- Forked end of a robot's forearm. It carries the tilting head and encloses the gears that drive it, in oil.
- Datum: wrist centre; z forward along the forearm, x along the tilt axis.
- Forearm at z = −510: 140 mm spigot, twelve M8 screws on a 184 mm circle, two 8 mm dowels on 182.
- Tilting head: fills x = −106 to 108, 82 mm in radius. From x = −78 to 78 it swings within a 150 mm radius with its tool flange. At x = 108 its reducer takes ten M6 screws and an 8 mm dowel on a 76 mm circle, and a 56 mm ring centres it.
- At x = −138 a trunnion needs an 82 mm bore and six M6 on 100.
- Two drive shafts, one inside the other, come from the forearm along z, and turn the corner at z = −240 through mitre gears up to 94 mm across.
- A cross shaft at z = −240 comes in a 96 mm carrier, whose 124 mm flange is seated at x = 111 with four M5 screws on 110. Gears, up to 125 mm across, stand at x = 120 to 158 on the tilt axis, the cross shaft and a pin midway.
- A rubber ring that stops the tilt, 60 mm across and 28 long, needs a support at y = 35, z = −111. A lug on the head meets it, at x = −105 to −83 and up to 122 mm from the tilt axis.
- Outside sit two hose clamps, each on two M6 screws 60 mm apart, and a cable guide on one M8.
- Load: 60 kg, up to 0.44 m beyond the tilt axis.
- 1,500 a year.

The part is a fork, a gear case and a shaft tunnel in one, and it hangs at the arm's end. A cored sand casting in A356 makes all three in one light piece. One core forms the oil room, another the fork.

The fork opens 222 mm, and its root lies 168 mm behind the tilt axis, clear of the swinging head. The driven cheek is a tray: a floor 9 mm thick, 9 mm walls, and a milled rim at x = 140 for a bolted cover. The gears go in through that open side. The cross carrier's 126 mm seat sets the size of the fork's root. With a root 136 mm wide that ends at z = −170, only 2.1 mm of wall would be left between the oil and the fork beside the seat, and a shifted core could use that up. In front of the seat it would be 4.1 mm. So the root is 144 mm wide and ends at z = −168, which leaves 6 mm at the seat's sides and its front. The idle cheek is 27 mm thick at the trunnion, and a cast stud inside it, 32 mm across, holds the rubber ring.

At the forearm joint the load makes 589 N × 0.95 m = 560 Nm, about 1.2 kN on the worst M8 screw. The spigot centres the joint, so one dowel hole is round and the other a short radial slot. The two can't fight.

The fork's seats are line-bored, because trunnion and reducer share one axis.

CAD program (build123d, mm):

```python
"""Wrist housing."""

import math
from dataclasses import dataclass
from functools import cache
from build123d import *

FOREARM_LENGTH = 960
DRAFT = 1.5
STOCK = 3  # on cast faces that are machined
FACE_GROOVE = (2.7, 1.6)
DOWEL_FLOAT = 2  # of a dowel along its slot
FINE = 1.5  # pitch of the M16 oil plugs
PITCH = {3: 0.5, 4: 0.7, 5: 0.8, 6: 1, 8: 1.25, 10: 1.5, 12: 1.75, 16: 2, 20: 2.5}
CLEAR = {3: 3.4, 4: 4.5, 5: 5.5, 6: 6.6, 8: 9, 10: 11, 12: 13.5, 16: 17.5}
SEAT = {3: 6.5, 4: 8, 5: 10, 6: 11, 8: 15, 10: 18, 12: 20, 16: 28}
WAYS = {"+X": (1, 0, 0), "-X": (-1, 0, 0), "+Y": (0, 1, 0), "-Y": (0, -1, 0), "+Z": (0, 0, 1), "-Z": (0, 0, -1)}
ACROSS = {"+X": "+Y", "-X": "-Y", "+Y": "-X", "-Y": "+X", "+Z": "+X", "-Z": "-X"}


def facing(way, x=0, y=0, z=0):
    """The work plane through a point that looks that way. Its y is the piece's z, or y on a level plane."""
    return Plane((x, y, z), x_dir=WAYS[ACROSS[way]], z_dir=WAYS[way])


def polar(radius, angle):
    return radius * math.cos(math.radians(angle)), radius * math.sin(math.radians(angle))


def ring(diameter, count, start=None):
    """Points evenly round a circle; they straddle the y axis unless a start angle is given."""
    first = 90 + 180 / count if start is None else start
    return [polar(diameter / 2, first + 360 * k / count) for k in range(count)]


def grid(xs, ys):
    return [(x, y) for y in ys for x in xs]


def rounded(x0, y0, x1, y1, r):
    return [(x0 + r, y0 + r, r), (x1 - r, y0 + r, r), (x1 - r, y1 - r, r), (x0 + r, y1 - r, r)]


GEARS_1 = (2, 30, 115)
GEARS_4A, GEARS_4B = (1, 17, 160), (2, 19, 126)
GEARS_56A, GEARS_56B = (2.5, 19, 48), (2.5, 48, 32)  # motor pinion to idler, and idler to drive shaft
GEARS_WRIST = (2.5, 48, 48)
SPAN_1, SPAN_4A, SPAN_4B, SPAN_56A, SPAN_56B, SPAN_WRIST = (
    m * (a + b) / 2 for m, a, b in (GEARS_1, GEARS_4A, GEARS_4B, GEARS_56A, GEARS_56B, GEARS_WRIST))
CARRIER_RING = {1: ring(172, 12), 3: ring(152, 16), 5: ring(76, 10), 6: ring(46, 8)}
CARRIER_DOWELS = {5: [(0, 38)], 6: [(32, 0)]}
CLAMP_HOLES = [(-30, 0), (30, 0)]
WRIST_SEAM = 450
WRIST_RING = [polar(92, side * angle) for side in (1, -1) for angle in range(30, 151, 24)]  # none lies behind the pads on the forearm's sides
WRIST_DOWELS = ring(182, 2)
WRIST_REAR = WRIST_SEAM - FOREARM_LENGTH
CROSS = -2 * SPAN_WRIST  # where the drive shafts turn the corner
FORK_GAP, REDUCER_5_SEAT, WRIST_FLOOR, COVER_SEAM, TRUNNION_SEAT = 111, 108, 120, 140, -138
WRIST_ROWS = [(-520, -101, 101, 101, 98), (-480, -98, 98, 100, 93), (-410, -92, 92, 103, 68), (-320, -90, 90, 108, 36), (-265, -90, 90, 109, 30)]
CHEEK = [(0, 0, 82), (-1, CROSS, 79), (0, -405, 32), (1, CROSS, 79)]
CHEEK_SCREWS = [(0, 73), *grid((-72, 72), (-60, -180)), *grid((-44, 44), (-335,)), (0, -428)]
WRIST_GUIDE = (0, 97.5, WRIST_REAR + 11)
IDLER_SEAT = 117.8
CENTRING = 56  # a ring through the cheek centres the carrier of reducer 5
TRUNNION_RING, CROSS_RING = ring(100, 6), ring(110, 4)
STUD_AT = (35, -111)
STUD = 32
STUD_LENGTH = 28
SHAFT_END = 12


def belt(circles, inset=0.0):
    """The outline of a belt laid anticlockwise round circles (x, y, r); it leaves those with r < 0 outside."""
    wheels = [(Vector(x, y), r - inset) for x, y, r in circles]
    if len(wheels) == 1:
        return Wire.make_circle(wheels[0][1], Plane(wheels[0][0]))
    leave = [math.degrees(math.atan2((b - a).Y, (b - a).X) - math.acos((ra - rb) / (b - a).length))
             for (a, ra), (b, rb) in zip(wheels, wheels[1:] + wheels[:1])]
    edges = []
    for k, ((a, ra), (b, rb)) in enumerate(zip(wheels, wheels[1:] + wheels[:1])):
        wrap = (leave[k] - leave[k - 1]) % (360 if ra > 0 else -360)
        arc = [a + Vector(*polar(ra, leave[k - 1] + wrap * f)) for f in (0, 0.5, 1)]
        edges += [Edge.make_three_point_arc(*arc), Edge.make_line(arc[2], b + Vector(*polar(rb, leave[k])))]
    return Wire(edges)


def slab(plane, circles, height, inset=0.0):
    return Solid.extrude(plane * Face(belt(circles, inset)), plane.z_dir * height)


def taper(plane, circles, levels):
    """A ruled solid through the same outline at levels (height, inset)."""
    return Solid.make_loft([plane.offset(z) * belt(circles, inset) for z, inset in levels], ruled=True)


def pad(plane, circles, height, edge=0, back=0, inset=0.0, draft=DRAFT):
    """A cast pad, drafted away from the plane: height in front of it, back behind it, with rounded edges."""
    lean = math.tan(math.radians(draft))
    solid = taper(plane, circles, [(z, inset + abs(z) * lean) for z in ([-back] if back else []) + [0, height]])
    ends = solid.edges().group_by(Axis(plane.origin, plane.z_dir))
    return solid.fillet(edge, ends[-1] + (ends[0] if back else [])) if edge else solid


def outline(points):
    """A face through corners (x, y) or (x, y, radius)."""
    face = Face(Wire.make_polygon([p[:2] for p in points]))
    for x, y, r in (p for p in points if len(p) == 3):
        face = face.fillet_2d(r, [face.vertices().sort_by_distance((x, y, 0))[0]])
    return face


def spun(points, plane=Plane.XY):
    """A body of revolution about the plane's normal, from corners (r, z) or (r, z, radius)."""
    section = Plane(plane.origin, x_dir=plane.x_dir, z_dir=-plane.y_dir)
    return Solid.revolve(section * outline(points), 360, Axis(plane.origin, plane.z_dir))


def rod(diameter, start, end, plane=Plane.XY, at=(0, 0)):
    return Solid.make_cylinder(diameter / 2, end - start, Plane(plane.from_local_coords((*at, start)), plane.x_dir, plane.z_dir))


def row_at(rows, z):
    """The row at z, on curves that pass through the given rows and never overshoot them."""
    rates = [[(v - u) / (b[0] - a[0]) for u, v in zip(a, b)] for a, b in zip(rows, rows[1:])]
    slopes = [rates[0], *([2 * p * q / (p + q) if p * q > 0 else 0 for p, q in zip(a, b)] for a, b in zip(rates, rates[1:])), rates[-1]]
    k = max(i for i in range(len(rates)) if rows[i][0] <= z)
    h = rows[k + 1][0] - rows[k][0]
    t = (z - rows[k][0]) / h
    return [(1 + 2 * t) * (1 - t) ** 2 * a + t * (1 - t) ** 2 * h * p + t * t * (3 - 2 * t) * b + t * t * (t - 1) * h * q
            for a, b, p, q in zip(rows[k], rows[k + 1], slopes[k], slopes[k + 1])]


def limb(rows, start, end, count, wall=0.0, plane=Plane.XY, draft=3):
    """A smooth body along z through rows (z, x0, x1, half depth, corner radius), crowned at y = 0 for its draft."""
    sections = []
    for k in range(count):
        z, x0, x1, half, r = row_at(rows, start + (end - start) * k / (count - 1))
        y = half - r
        lean = y * math.tan(math.radians(draft))
        corners = [(x1 - r - lean, -y), (x1 - r, 0), (x1 - r - lean, y), (x0 + r + lean, y), (x0 + r, 0), (x0 + r + lean, -y)]
        sections.append(plane.offset(z) * belt([(*c, r) for c in corners], wall))
    return Solid.make_loft(sections)


@dataclass
class Flat:
    """A face milled down to the plane inside box (x0, y0, x1, y1)."""
    plane: Plane
    box: tuple
    stock: float = STOCK + 1

    def cuts(self):
        return [slab(self.plane, rounded(*self.box, 10), self.stock)]


@dataclass
class Bore:
    """A seat below the plane, opened from a cored hole. above: it is also cleared so far over the plane."""
    plane: Plane
    d: float
    depth: float
    cored: float = 0
    lead: float = 0.8
    above: float = 0

    def cuts(self):
        r = self.d / 2
        mouth = [(r, -self.lead), (r + self.lead, 0)] if self.lead else [(r, self.above)]
        return [spun([(0, -self.depth), (r, -self.depth), *mouth, (0, mouth[-1][1])], self.plane)]


@dataclass
class Holes:
    """Drilled holes below the plane. thread: tapped M d so deep. seat: counterbored so wide from above down to the plane."""
    plane: Plane
    points: list
    d: float
    depth: float
    thread: float = 0
    seat: float = 0
    above: float = 0
    reamed: bool = False
    pitch: float = 0

    def cuts(self):
        r = (self.d - self.pitch) / 2
        top = max(self.seat, self.d) / 2
        wall = [(r, -self.thread), (self.d / 2, -self.thread)] if 0 < self.thread < self.depth else [(self.d / 2, -self.depth)] * bool(self.thread)
        mouth = [(self.d / 2, 0), (top, 0)] if self.seat else []
        hole = spun([(0, -self.depth - r * math.tan(math.radians(20))), (r, -self.depth), *wall, *mouth, (top, self.above), (0, self.above)])
        return [place * hole for place in self.places()]

    def places(self, lift=0.0):
        return [self.plane.location * Pos(x, y, lift) for x, y in self.points]

    def threads(self):
        return [{"male": False, "d": self.d, "pitch": self.pitch, "from": list(a.position), "to": list(b.position)}
                for a, b in zip(self.places(), self.places(-self.thread))]


@dataclass
class Slot:
    """A straight slot below the plane, along its x axis."""
    plane: Plane
    length: float
    width: float
    depth: float

    def cuts(self):
        return [slab(self.plane, [(side * self.length / 2, 0, self.width / 2) for side in (-1, 1)], -self.depth)]


def dowel_slot(plane, at, d, depth):
    """A slot that points at the middle of the face: a spigot centres the joint, and the dowel only stops it turning"""
    middle = plane.from_local_coords(at)
    return Slot(Plane(middle, x_dir=middle - plane.origin, z_dir=plane.z_dir), DOWEL_FLOAT, d, depth)


def mark(way, x, y, z):
    """A drilled witness mark. The two of an axis line up in its calibration position"""
    return Holes(facing(way, x, y, z), [(0, 0)], 4, 2, above=1.5)


def tapped(plane, points, size, thread, pitch=None, **more):
    return Holes(plane, points, size, thread + math.ceil(2.5 * PITCH[size]), thread, pitch=pitch or PITCH[size], **more)


def ring_seat(plane, bore):
    """A step at the mouth of a bore, for an O-ring round the spigot that goes into it."""
    return Bore(plane, bore + 2 * FACE_GROOVE[0], FACE_GROOVE[1], bore, 0)


def passed(plane, points, size, depth, sunk=0):
    """Clearance holes for screws whose heads bear on the plane, sunk so far under the face."""
    return Holes(plane, points, CLEAR[size], depth, seat=SEAT[size] if sunk else 0, above=sunk)


def machine(work):
    """Cuts a piece's faces, seats and holes from the part that is being built."""
    if work:
        add([cut for feature in work.values() for cut in feature.cuts()], mode=Mode.SUBTRACT)


@cache
def wrist_skin():
    """The wrist housing with its fork still closed."""
    side = facing("+X")
    with BuildPart() as skin:
        add(limb(WRIST_ROWS, -520, -265, 10, plane=Plane.XY.rotated((0, 0, 90))))
        add(pad(side, rounded(-150, WRIST_REAR - 6, 150, 0, 10), 150, back=150), mode=Mode.INTERSECT)
        add(pad(side, CHEEK, COVER_SEAM + STOCK, inset=-3.7))
        add(pad(facing("-X"), [(0, 0, 74), (0, -275, 58)], 142, 10))
        add(pad(WRIST_WORK["wrist clamp"].plane.offset(-25), rounded(-41, -14, 41, 14, 8), 25, 2))
        add(pad(side, rounded(-120, -270, 120, -160, 10), FORK_GAP, 0, FORK_GAP))
    return skin.part


@cache
def fork_gap():
    side = facing("+X")
    with BuildPart() as gap:
        add(pad(side, rounded(-130, -272, 130, 125, 10), FORK_GAP, 0, FORK_GAP))
        add(pad(side, rounded(-72, -300, 72, -168, 22), 120, 0, 120), mode=Mode.SUBTRACT)  # the root leaves 6 of wall round the cross carrier's seat
        add(pad(side, rounded(50, -256, 86, -212, 6), 2, 1.5, 50), mode=Mode.SUBTRACT)  # calibration lug
        add(pad(side, rounded(70, -234, 93, -214, 4), 1, 0.8, 42), mode=Mode.SUBTRACT)  # and its step
        add(spun([(0, REDUCER_5_SEAT - STOCK), (47.5, REDUCER_5_SEAT - STOCK), (50, 115), (0, 115)], side), mode=Mode.SUBTRACT)
        add(pad(facing("-X", 115, 0, -SPAN_WRIST), [(0, 0, 22)], 19, 5), mode=Mode.SUBTRACT)  # boss for the idler pin
        add(pad(facing("+X", -FORK_GAP), [(*STUD_AT, STUD / 2)], STUD_LENGTH, 3), mode=Mode.SUBTRACT)  # stud for the damper
    return gap.part


@cache
def wrist_room():
    with BuildPart() as room:
        add(pad(facing("+X", COVER_SEAM + STOCK), CHEEK, 30, 3, COVER_SEAM + STOCK - WRIST_FLOOR, 9))
        add([rod(16, 110, COVER_SEAM + STOCK, facing("+X"), at) for at in CHEEK_SCREWS], mode=Mode.SUBTRACT)
        add(rod(88, 0, 125, facing("+X", z=CROSS)))
        add([pad(facing("-X"), rounded(-48, -300, 48, -182, 14), 130, 6), pad(facing("-X"), rounded(-57, -320, 57, -182, 14), 96, 6, 66)])
        add(pad(facing("+X"), rounded(-28, -385, 28, -309, 12), 125))
        add(spun([(0, -553), (65, -550), (65, -470), (54, -460), (54, -182, 12), (0, -182)]))
        add(limb(WRIST_ROWS, -486, -305, 8, 10, Plane.XY.rotated((0, 0, 90))))
        add(rod(32, -12, 0, WRIST_WORK["oil"].plane), mode=Mode.SUBTRACT)
    return room.part


WRIST_WORK = {
    "rear": Flat(facing("-Z", z=WRIST_REAR), (-105, -105, 105, 105), 7),
    "pilot": Bore(facing("-Z", z=WRIST_REAR), 140, 19, 128),  # it runs 3 past the screw heads on the forearm's spigot, which reach z = -494
    "O-ring": ring_seat(facing("-Z", z=WRIST_REAR), 140),
    "forearm": tapped(facing("-Z", z=WRIST_REAR), WRIST_RING, 8, 17),
    "dowel": Holes(facing("-Z", z=WRIST_REAR), WRIST_DOWELS[:1], 8, 11, reamed=True),
    "dowel slot": dowel_slot(facing("-Z", z=WRIST_REAR), WRIST_DOWELS[1], 8, 10),
    "seam": Flat(facing("+X", COVER_SEAM), (-88, -445, 88, 86)),
    "cover": tapped(facing("+X", COVER_SEAM), CHEEK_SCREWS, 6, 14),
    "cross seat": Bore(facing("+X", 111, 0, CROSS), 126, 0, 86, 0, 10),
    "cross": Bore(facing("+X", 111, 0, CROSS), 96, 80, 86),
    "cross screws": tapped(facing("+X", 111, 0, CROSS), CROSS_RING, 5, 14),
    "idler face": Bore(facing("+X", IDLER_SEAT, 0, -SPAN_WRIST), 34, 0, 0, 0, 4),
    "idler": Holes(facing("+X", IDLER_SEAT, 0, -SPAN_WRIST), [(0, 0)], SHAFT_END, 15, reamed=True),
    "axis 5": Bore(facing("+X", WRIST_FLOOR), CENTRING, 17, 0, 0, 1),
    "seat": Bore(facing("-X", REDUCER_5_SEAT), 97, 0, CENTRING, 0, 4),
    "carrier": passed(facing("+X", 116), CARRIER_RING[5], 6, 12, 5),
    "carrier dowel": Holes(facing("+X", WRIST_FLOOR), CARRIER_DOWELS[5], 8, 16, reamed=True),
    "guide face": Flat(facing("+Y", *WRIST_GUIDE), (-30, -16, 30, 12)),
    "guide": tapped(facing("+Y", *WRIST_GUIDE), [(0, 0)], 8, 15),
    "trunnion face": Bore(facing("-X", TRUNNION_SEAT), 118, 0, 0, 0, 5),
    "trunnion": Bore(facing("-X", TRUNNION_SEAT), 82, 29),
    "trunnion screws": tapped(facing("-X", TRUNNION_SEAT), TRUNNION_RING, 6, 15),
    "wrist clamp": tapped(facing("-X", -108, 0, -462), CLAMP_HOLES, 6, 12),
    "cheek clamp": tapped(facing("-X", -142, 0, -105), CLAMP_HOLES, 6, 12),
    "oil": tapped(facing("-X", -100, 0, -400), [(0, 0)], 16, 17, FINE, seat=26, above=6),
    "drain": tapped(facing("-X", -141, 0, -205), [(0, 0)], 16, 15, FINE, seat=26, above=2),
    "mark 5": mark("+Y", -122, 70.7, 0),
}

with BuildPart() as housing:
    add(wrist_skin())
    add(fork_gap(), mode=Mode.SUBTRACT)
    add(wrist_room(), mode=Mode.SUBTRACT)
    machine(WRIST_WORK)

result = housing.part
```
